Between the steel drive shaft of a small robot and its printed nylon wheel hub goes an insert that passes on 1.0 N m at the peak, in both directions, without working loose. The shaft is 6 mm thick with two flats 4.8 mm apart over its last 12.8 mm and an M3 thread in its end, and the inner ring of its ball bearing, 8.2 mm across, faces the wheel 12.5 mm from that end. The wheel must come off with one screw for cleaning and sit tight again afterwards; the make is twenty inserts a year, for dry, dusty floors.

On the shaft's flats 1.0 N m makes about 37 MPa of edge pressure over 12.5 mm, which nylon would creep under. Brass bears it, so the core takes the flats and hands the torque on over a larger surface.

That surface is a 12 mm hexagon, 8 mm long, pressed into the hub. The pressure on the nylon falls to about 5 MPa. Hexagon bar comes in this size, so only the ends need turning: 2.8 mm at the screw's end and 2.5 mm at the bearing's are necked to 8.2 mm, the same as the bearing's inner ring, so the core touches that ring and not the outer one.

The core is 13.3 mm long, 0.8 mm more than the shaft's end beyond the bearing. The screw's washer therefore clamps the core against the ring, metal on metal. But the washer, 12 mm across, also reaches over the hub's face. With a core that ended flush with that face, a hub printed 0.1 mm proud would take the clamp itself, and its creep would slacken the screw. So the core stands 0.3 mm out of the hub's face. A hub 0.1 mm proud still clears the washer by 0.2 mm, and the nylon's creep can't slacken the clamp.

The bore is drilled, then broached to 6.05 mm with flats 4.85 mm apart, which slides on by hand.

CAD program (FreeCAD, mm):

```python
"""Hub core."""

import math

import FreeCAD as App
import Part
from FreeCAD import Vector

REAMED = 0.05  # sliding play of the broached bore, on the round and across the flats
LEAD_IN = 0.3
TRACK = 235
CORE_HEX = 12
CORE_NECK = 2.5  # within the hub
CORE_PROUD = 0.3  # out of the hub's face, so that the washer clamps the core alone
CASE_FLOOR = 130
BEARING_BORE = 6
BEARING_WIDE = 5
BEARING_RING = 8.2
SHAFT_X = 112.5
FLATS = 4.8


def hexagon(across_flats, z):
    radius = across_flats / 2 / math.cos(math.radians(30))
    points = [
        Vector(radius * math.cos(math.radians(60 * i)), radius * math.sin(math.radians(60 * i)), z[0])
        for i in range(6)
    ]
    face = Part.Face(Part.makePolygon(points + points[:1]))
    return face.extrude(Vector(0, 0, z[1] - z[0]))


def solid_pin(d, z):
    foot = Part.makeCone(d / 2 - LEAD_IN, d / 2, LEAD_IN, Vector(0, 0, z[0]))
    body = Part.makeCylinder(d / 2, z[1] - z[0] - LEAD_IN, Vector(0, 0, z[0] + LEAD_IN))
    return foot.fuse(body)


HUB_SEAT, HUB_NOSE = SHAFT_X - 0.5 - TRACK / 2, CASE_FLOOR - BEARING_WIDE - TRACK / 2
CORE_END = HUB_SEAT - CORE_PROUD
CORE_BORE, CORE_FLATS = BEARING_BORE + REAMED, FLATS + REAMED


def make_hub_core():
    """It takes the shaft's flats and the screw's clamp, and hands the torque to the hub by its hexagon.

    z = 0 is the middle of the wheel's tread; the hub's face under the washer is at z = -5.5, the shaft's end at z = -5 and the bearing's ring at z = 7.5.
    """
    core = solid_pin(BEARING_RING, (CORE_END, HUB_NOSE))
    core = core.fuse(hexagon(CORE_HEX, (HUB_SEAT + CORE_NECK, HUB_NOSE - CORE_NECK))).removeSplitter()

    length = HUB_NOSE - CORE_END
    bore = Part.makeCylinder(CORE_BORE / 2, length + 2, Vector(0, 0, CORE_END - 1))
    flats = Part.makeBox(
        CORE_BORE + 2, CORE_FLATS, length + 4, Vector(-CORE_BORE / 2 - 1, -CORE_FLATS / 2, CORE_END - 2)
    )
    return core.cut(bore.common(flats))


result = make_hub_core()
Part.show(result)
```
